This is the case of a robot arm's larger drive joint; we need 3000 a year. Measure z from the output face and leave everything below z = 13.5 mm free for a spanner.

- Reducer: 110 mm across, seated at z = 48, with twelve M4 screws on a 102 mm circle reaching 7 mm past the seat.
- Stator: 94 mm across, z = 48.5 to 76.5, bonded in. Its six leads rise together at radius 43 and 90°, and need a 6 mm hole.
- Brake: stands at z = 82 round a 33 mm shaft. Three M3 screws at radius 25.5 (0, 120, 240°); three 3.5 mm pins at radius 24 (60, 180, 300°), 4.5 mm deep.
- Driver board: 98 mm across, underside at z = 115.6. Its hot spot, at radius 43 and 66°, has a 1.2 mm thermal pad.
- Next link: face 64.2 mm out along x, centred at z = 82; 117 mm across, 87.9 mm spigot, eight M5 screws on a 100 mm circle, 16° and 48° above and below the y direction on both sides. Two round keys, 2 mm across and 10 mm long, lie half in the face, straight above and below its centre, from radius 47.2 to 57.2.
- Cap: 120 mm across, on four diagonal M3 posts at radius 50 that end at z = 149.85. They are 25 mm long on the port's side and 50 mm on the far side.
- Mouth seal: a rubber band and a dust ring sit on a seat 113.2 mm across, z = 13.5 to 16.5.

Worst torque is 360 Nm; IP54.

Reducer and stator share one axis, so both seats are bored from the mouth: 110 mm down to z = 48, then 94 mm. A web closes the motor space from z = 77 up. Under the brake, out to radius 29, it is 5 mm thick and carries the brake's threads and pin holes; beyond that it is 3.5 mm and lets the motor's leads through.

The link's port reaches up to z = 140.5. The rim therefore slants, from z = 145 above the port to 93 on the far side, which keeps the port whole and opens the board bay to the hand.

A356 is gravity die cast round a sand core, which forms the bay and the pocket behind the port in one; steel cores would need draft in both, and a slide out through the port. The bay's wall is 3.7 mm at its foot. Four 4 mm ribs tie the motor's sleeve to the port, where the 360 Nm leaves.

A 13 mm boss rises to z = 114.4, just the pad's thickness under the board, and leads its heat into the casting. Four more bosses carry the cap's posts. All these faces are milled after casting, and the outside is painted.

The part in build123d (millimetres):

```python
"""Large housing."""

import functools
import math
from dataclasses import dataclass
from build123d import *

PITCH = {2: 0.4, 3: 0.5, 4: 0.7, 5: 0.8, 6: 1}
LEAD_IN = 0.5
PLAY = 0.02
SPIGOT, GEAR_PILOT = 3, 1.5  # how far a flange's two pilots stand out
BOLT_ANGLES = [side + a for side in (90, 270) for a in (-48, -16, 16, 48)]  # link bolts
FIXING_ANGLES, OUTPUT_ANGLES = ([360 * (k + 0.5) / count for k in range(count)] for count in (12, 16))  # the gear's two hole circles
CAPTIVE_WASHER = {3: (7, 0.5), 5: (10, 1)}  # ISO 10673: across, thickness
KEY_D, KEY_SUNK, KEY_ANGLES = 2, 1.3, (0, 180)  # round keys that lie half in each face of a link seam
RUNNING_GAP = 0.3
BAND_SEAT = 2
LAND = 1.5
DUST_LAP = 1
BAND_UNDER, BAND_SUNK = 0.02, 0.5  # a tube band as moulded: its bore's share under its seat, and its outside under the neck
SNAP_RING = (1.8, 1.2)
BEARING_FIT = 0.005
BEARING_WIDTH, SEAL_WIDTH, WEB, HOUSING_WALL = 7, 4, 5, 3.7
CAP_DRAFT = 1
CAP_DRAW = 0.15
DECK_PAD = 1.5
LEAD_HOLE = 6
POST_SHORT, POST_LONG, POST_BOSS, POST_THREAD = 25, 50, 4.5, (3, 7)
RATCHET_SHEET = 1.5
PCB = 1.6
RATCHET_Z = 12
LEVER_RATIO = 3
GUIDE_HOLE = 3.6
SOLENOID = (12, 16, 30)
FRICTION_SHEET = 0.8
NUT_Z = 16.6
ENCODER_Z = 22
SPACER = 10
DRIVER_Z = ENCODER_Z + PCB + SPACER
DISC_Z = (RATCHET_Z - FRICTION_SHEET, RATCHET_Z + RATCHET_SHEET)
CLUTCH_TOP = DISC_Z[1] + FRICTION_SHEET
PLATE_ANGLES, GUIDE_ANGLES = (0, 120, 240), (60, 180, 300)
TUBE_STEP = 0.5
COOLER_R, COOLER_ANGLE, COOLER_D, GAP_PAD = 43, 66, 13, (1.5, 1.2)  # boss under the large driver board; its pad, free and fitted


@dataclass(frozen=True)
class Joint:
    """One size of joint. Z runs from the output face to the cap, and the side port faces +X."""
    name: str
    radius: float  # barrel
    neck: float  # radius at the output ring and at the port
    port_z: float
    port_x: float
    ring: float  # thickness of the output ring
    mouth: float  # where the housing begins
    rim: tuple  # slanted opening: far side, port side
    trim: float  # trim ring on the far side
    top: float
    crown: float  # radius of the cap's edge
    dish: float  # radius of the cap's sunken face
    seat: float  # underside of the cap at its screws
    post_r: float
    post_angles: tuple
    bolt: int  # link bolts
    bolt_length: float
    bolt_r: float
    key: float  # length of the round keys
    pilot: float
    band_seat: float  # radius under the bands
    gear_size: int  # strain wave unit
    gear_r: float
    gear_z: tuple  # output face, outer race, back
    spline_r: float
    cup_r: float
    screw: int
    fixing: tuple  # gear to housing: circle radius, screw length
    output: tuple  # flange to gear: circle radius, screw length, height of the head's seat
    journal: float  # input bearings' bore radius
    hollow: float  # the input shaft's bore radius
    lip: float  # radius of the shaft seal's track
    front_z: float
    floor: float  # bottom of the gear's seat
    stator_r: float  # motor
    stator_z: tuple
    rotor_r: tuple
    deck: float
    hub: float  # shaft radius at the ratchet
    cone: tuple  # the slip clutch's disc springs: sheet, free and fitted height
    tube: tuple  # centre tube radii
    standoffs: tuple
    board_r: float
    cooled: bool  # the driver board lies on a boss of the housing
    contacts: tuple  # side by side in its plugs: for each pole of the motor line, for each phase

    eye = property(lambda s: CAPTIVE_WASHER[s.bolt][0] + 0.5)
    key_r = property(lambda s: s.neck - KEY_SUNK - s.key)
    band_r = property(lambda s: (s.band_seat * (1 - BAND_UNDER), s.neck - BAND_SUNK))
    land_top = property(lambda s: s.ring + CAPTIVE_WASHER[s.bolt][1])
    dust_z = property(lambda s: (s.land_top - LAND + RUNNING_GAP, s.mouth + DUST_LAP))
    band_top = property(lambda s: s.dust_z[1] + BAND_SEAT)
    flange_top = property(lambda s: s.gear_z[0] + GEAR_PILOT)
    bore = property(lambda s: s.radius - HOUSING_WALL)
    race = property(lambda s: s.journal + 6)
    race_seat = property(lambda s: s.race - BEARING_FIT)
    rear_z = property(lambda s: s.floor - 1.5 - BEARING_WIDTH)
    seal_z = property(lambda s: s.rear_z - SNAP_RING[1] - 0.5 - SEAL_WIDTH)
    tail = property(lambda s: s.journal - 1.5)
    band = property(lambda s: s.mouth + BAND_SEAT - s.ring - RUNNING_GAP)
    clutch_r = property(lambda s: s.hub + 4.5)
    shim = property(lambda s: round(NUT_Z - CLUTCH_TOP - 2 * s.cone[2], 1))
    nut_r = property(lambda s: s.hub - 0.5)
    nut_rim = property(lambda s: s.hub + 5)
    magnet_r = property(lambda s: (s.hub + 1, s.hub + 6))
    hub_seat = property(lambda s: s.tube[1] - TUBE_STEP)
    guide_r = property(lambda s: s.hub + 9)
    stop_r = property(lambda s: s.hub + 7.5)
    plate_screw_r = property(lambda s: s.hub + 10.5)
    arm_y = property(lambda s: s.hub + 11)
    solenoid_x = property(lambda s: -s.hub - 13)
    pivot_x = property(lambda s: s.solenoid_x * LEVER_RATIO / (LEVER_RATIO - 1))
    tab_x = property(lambda s: s.solenoid_x - SOLENOID[0] / 2)
    lead_y = property(lambda s: s.stator_r - 4)
    plate_r = property(lambda s: s.hub + 15.5)
    board_edge = property(lambda s: s.board_r - 12)
    post_top = property(lambda s: s.seat - CAP_DRAW)
    cooler_z = property(lambda s: s.deck + DRIVER_Z - GAP_PAD[1])
    bolt_depth = property(lambda s: s.bolt_length - s.ring + 2 * PITCH[s.bolt])
    fixing_depth = property(lambda s: s.gear_z[1] + s.fixing[1] - s.floor + 2 * PITCH[s.screw])
    feed_plug = property(lambda s: [net for net in POWER for _ in range(s.contacts[0])])
    motor_plug = property(lambda s: [net for net in PHASES for _ in range(s.contacts[1])])
    rim_angle = property(lambda s: math.degrees(math.atan2(s.rim[1] - s.rim[0], 2 * s.radius)))


LARGE = Joint("Large", radius=60, neck=58.5, port_z=82, port_x=64.2, ring=8, mouth=13.5, rim=(93, 145), trim=14, top=159, crown=7, dish=41, seat=150,
              post_r=50, post_angles=(45, 135, 225, 315), bolt=5, bolt_length=20, bolt_r=50, key=10, pilot=44, band_seat=56.6,
              gear_size=25, gear_r=55, gear_z=(10, 20, 44), spline_r=42.5, cup_r=31.5, screw=4, fixing=(51, 35), output=(38.5, 16, 2),
              journal=17.5, hollow=14.5, lip=20, front_z=4, floor=48, stator_r=47, stator_z=(48.5, 76.5), rotor_r=(20, 31.5), deck=82, hub=15, cone=(0.65, 1.5, 0.9), tube=(10, 12),
              standoffs=((37, 20), (-19, 38), (-19, -38), (37, -20)), board_r=49, cooled=True, contacts=(3, 2))
POWER = ("+48V", "GND")
PHASES = ("U", "V", "W")


def polar(r, angle):
    return r * math.cos(math.radians(angle)), r * math.sin(math.radians(angle))


def circle_of(r, angles):
    return [polar(r, a) for a in angles]


def taper(length, angle):
    return length * math.tan(math.radians(angle))


def broken(points):
    """Outline through (r, z) corners; a third number chamfers that corner."""
    out = []
    for k, (r, z, *size) in enumerate(points):
        for other in (points[k - 1], points[(k + 1) % len(points)]) if size else ():
            share = size[0] / math.dist((r, z), other[:2])
            out.append((r + (other[0] - r) * share, z + (other[1] - z) * share))
        out += [] if size else [(r, z)]
    return out


def half_section(points):
    """Sketch to revolve about Z."""
    with BuildSketch(Plane.XZ) as sketch:
        with BuildLine():
            Polyline(*broken(points), close=True)
        make_face()
    return sketch.sketch


def ring_section(r0, r1, z0, z1):
    return half_section([(r0, z0), (r1, z0), (r1, z1), (r0, z1)])


def drill_depth(d, depth):
    """Full-diameter depth of the tap drill under a thread."""
    return depth + 1.6 * PITCH[d]


@functools.cache
def tapped_hole(d, depth):
    """Cutter for a blind thread that runs down from z = 0."""
    core, end = (d - PITCH[d]) / 2, drill_depth(d, depth)
    with BuildPart() as hole:
        revolve(half_section([(0, 0), (d / 2, 0), (d / 2, -depth), (core, -depth), (core, -end), (0, -end - taper(core, 20))]), Axis.Z)
    return hole.part


@functools.cache
def key_grooves(s):
    """Cutter for the half-round grooves in a link face at z = 0."""
    with BuildPart() as grooves:
        for angle in KEY_ANGLES:
            with BuildSketch(Plane.XY.rotated((0, 0, angle))):
                SlotCenterPoint((s.neck, 0), (s.key_r, 0), KEY_D + 2 * PLAY)
                split(bisect_by=Plane.XZ)
            revolve(axis=Axis((0, 0, 0), (*polar(1, angle), 0)))
    return grooves.part


def slant(s, far, near):
    """The plane that rises across a joint from its far side to its port side."""
    return Plane((0, 0, (far + near) / 2), x_dir=(2 * s.radius, 0, near - far), z_dir=(far - near, 0, 2 * s.radius))


def rim_plane(s, lift=0):
    return slant(s, s.rim[0] + lift, s.rim[1] + lift)


def side_plane(x, z):
    """A port that faces +X; the plane's own X points down."""
    return Plane((x, 0, z), x_dir=(0, 0, -1), z_dir=(1, 0, 0))


def posts(s):
    """Angle and length of each cap post."""
    return [(a, POST_SHORT if polar(1, a)[0] > 0 else POST_LONG) for a in s.post_angles]


def barrel_radius(s, z):
    """The barrel swells from the output ring to its full size at the port's axis, and runs into the cap's draft."""
    return s.radius - (s.radius - s.neck) * max(0, (s.port_z - z) / (s.port_z - s.mouth - BAND_SEAT)) ** 2 - taper(max(0, z - s.rim[0]), CAP_DRAFT)


@functools.cache
def port_blend(s):
    """The saddle that flows from the round port into the barrel."""
    count, sink, rails = 48, 0.3, []
    for k in range(count):
        turn = 2 * math.pi * k / count
        across, up = math.sin(turn), math.cos(turn)
        wrap = math.radians(84) * (0.72 * across + 0.28 * across ** 5)
        z = s.port_z + (s.neck + 3 + 0.3 * s.neck * across ** 2) * up
        r = barrel_radius(s, z) - sink
        start = Vector(s.port_x, s.neck * across, s.port_z + s.neck * up)
        knee = Vector(min((r - start.Y * math.sin(wrap)) / math.cos(wrap), s.port_x - 2), start.Y, start.Z)
        rails.append((start, knee, Vector(r * math.cos(wrap), r * math.sin(wrap), z)))
    loop = lambda points: Wire([Edge.make_spline(points, periodic=True, parameters=list(range(count + 1)))])
    rows = [loop([a * (1 - t) ** 2 + b * 2 * t * (1 - t) + c * t * t for a, b, c in rails]) for t in (k / 6 for k in range(7))]
    root = loop([Vector(0, 0.8 * c.Y, s.port_z + 0.8 * (c.Z - s.port_z)) for _, _, c in rails])
    return Solid(Shell([Face(rows[0]), *Shell.make_loft(rows).faces(), *Shell.make_loft([rows[-1], root]).faces(), Face(root)])).fix()


@functools.cache
def housing_skin(s, stock=0):
    """The outside of a housing, before its ends are cut."""
    low = s.mouth - stock
    with BuildPart() as skin:
        with BuildSketch(Plane.XZ.rotated((0, 0, 180))):
            with BuildLine():
                swell = Spline(*[(barrel_radius(s, z), z) for z in (low + (s.top - low) * k / 8 for k in range(9))])
                Polyline(swell @ 1, (0, s.top), (0, low), swell @ 0)
            make_face()
        revolve(axis=Axis.Z)
        add(port_blend(s))
        if stock:
            extrude(skin.faces().filter_by(Plane.YZ).sort_by(Axis.X)[-1], stock)
    return skin.part


@functools.cache
def housing_room(s, stock=0, wash=0):
    """What the sand core leaves as cast: the electronics bay, and the ribbed pocket behind the port."""
    sleeve, collar, floor = s.stator_r + 4, s.floor + drill_depth(s.screw, s.fixing_depth) + 3, s.deck - DECK_PAD
    with BuildPart() as room:
        with BuildSketch(side_plane(s.port_x + 1, s.port_z)):
            Circle(s.pilot - 1.5)
        extrude(amount=-s.port_x + s.radius / 4)
        revolve(half_section([(0, 0), (s.gear_r + 3, 0), (s.gear_r + 3, collar - 1), (sleeve, collar + 3), (sleeve, floor, 1), (0, floor)]), Axis.Z, mode=Mode.SUBTRACT)
        with BuildSketch(side_plane(s.gear_r, s.port_z)):  # ribs from the motor sleeve to the port
            with Locations(*[Rot(0, 0, a) * Pos(s.pilot, 0) for a in (-72, -45, 45, 72)]):
                Rectangle(s.pilot, 4)
        extrude(amount=-s.gear_r, mode=Mode.SUBTRACT)
        revolve(half_section([(0, floor), (s.bore - wash, floor, 1), (s.bore - wash, s.top), (0, s.top)]), Axis.Z)
        revolve(ring_section(0, s.plate_r - 1.5, 0, s.deck + stock), Axis.Z, mode=Mode.SUBTRACT)
        for angle, length in posts(s):  # bosses for the cap posts
            with BuildSketch(Plane.XY.offset(floor - 2)):
                with Locations(Rot(0, 0, angle) * Pos(s.post_r + POST_BOSS, 0)):
                    SlotCenterToCenter(2 * POST_BOSS, 2 * POST_BOSS)
            extrude(amount=s.post_top - length + 1 - floor, mode=Mode.SUBTRACT)
            with Locations((*polar(s.post_r, angle), s.post_top - length + stock)):
                Cylinder(POST_BOSS - 1, 3, align=(Align.CENTER, Align.CENTER, Align.MAX), mode=Mode.SUBTRACT)
        if s.cooled:  # the boss that takes the driver board's heat
            with BuildSketch(Plane.XY.offset(floor - 2)):
                SlotCenterPoint(polar(s.bore, COOLER_ANGLE), polar(COOLER_R, COOLER_ANGLE), COOLER_D + 2)
            extrude(amount=s.cooler_z + 1 - floor, mode=Mode.SUBTRACT)
            with Locations((*polar(COOLER_R, COOLER_ANGLE), s.cooler_z + stock)):
                Cylinder(COOLER_D / 2, 3, align=(Align.CENTER, Align.CENTER, Align.MAX), mode=Mode.SUBTRACT)
    return room.part


def housing_bore(s):
    """Seats of gear and stator, from the mouth inward."""
    back = s.deck - WEB
    return [(s.gear_r + LEAD_IN, s.mouth), (s.gear_r, s.mouth + LEAD_IN), (s.gear_r, s.floor), (s.stator_r, s.floor, LEAD_IN), (s.stator_r, s.stator_z[1]),
            (s.stator_r - 1, s.stator_z[1]), (s.stator_r - 1, back), (s.hub + 5, back), (s.hub + 5, s.deck + 1)]


def pilot_section(s, depth):
    """A port's pilot bore, down from z = 0, with its lead-in."""
    return half_section([(0, 0), (s.pilot + LEAD_IN, 0), (s.pilot, -LEAD_IN), (s.pilot, -depth), (0, -depth)])


@functools.cache
def port_cutter(s, depth=SPIGOT + 0.5):
    """Pilot bore, key grooves and link bolt threads of a port whose face is z = 0."""
    with BuildPart() as cutter:
        revolve(pilot_section(s, depth), Axis.Z)
        add(key_grooves(s))
        with Locations(*circle_of(s.bolt_r, BOLT_ANGLES)):
            add(tapped_hole(s.bolt, s.bolt_depth))
    return cutter.part


s = LARGE

with BuildPart() as housing:
    add(housing_skin(s))
    split(bisect_by=rim_plane(s), keep=Keep.BOTTOM)
    add(housing_room(s), mode=Mode.SUBTRACT)
    revolve(half_section([(0, s.mouth), *housing_bore(s), (0, s.deck + 1)]), Axis.Z, mode=Mode.SUBTRACT)
    revolve(ring_section(s.band_seat, s.radius, s.mouth, s.band_top), Axis.Z, mode=Mode.SUBTRACT)
    with Locations(side_plane(s.port_x, s.port_z)):
        add(port_cutter(s), mode=Mode.SUBTRACT)
    with Locations(*[Pos(x, y, s.floor) * Rot(180, 0, 0) for x, y in circle_of(s.fixing[0], FIXING_ANGLES)]):
        add(tapped_hole(s.screw, s.fixing_depth), mode=Mode.SUBTRACT)
    with Locations(*[(*polar(s.post_r, a), s.post_top - length) for a, length in posts(s)]):
        add(tapped_hole(*POST_THREAD), mode=Mode.SUBTRACT)
    with BuildSketch(Plane.XY.offset(s.deck)):  # brake screws, guide pins and the motor leads' way
        with Locations(*circle_of(s.guide_r, GUIDE_ANGLES)):
            Circle(GUIDE_HOLE / 2)
        with Locations(*circle_of(s.plate_screw_r, PLATE_ANGLES)):
            Circle(3 / 2)
        with Locations((0, s.lead_y)):
            Circle(LEAD_HOLE / 2)
    extrude(amount=-WEB, mode=Mode.SUBTRACT)

result = housing.part
```
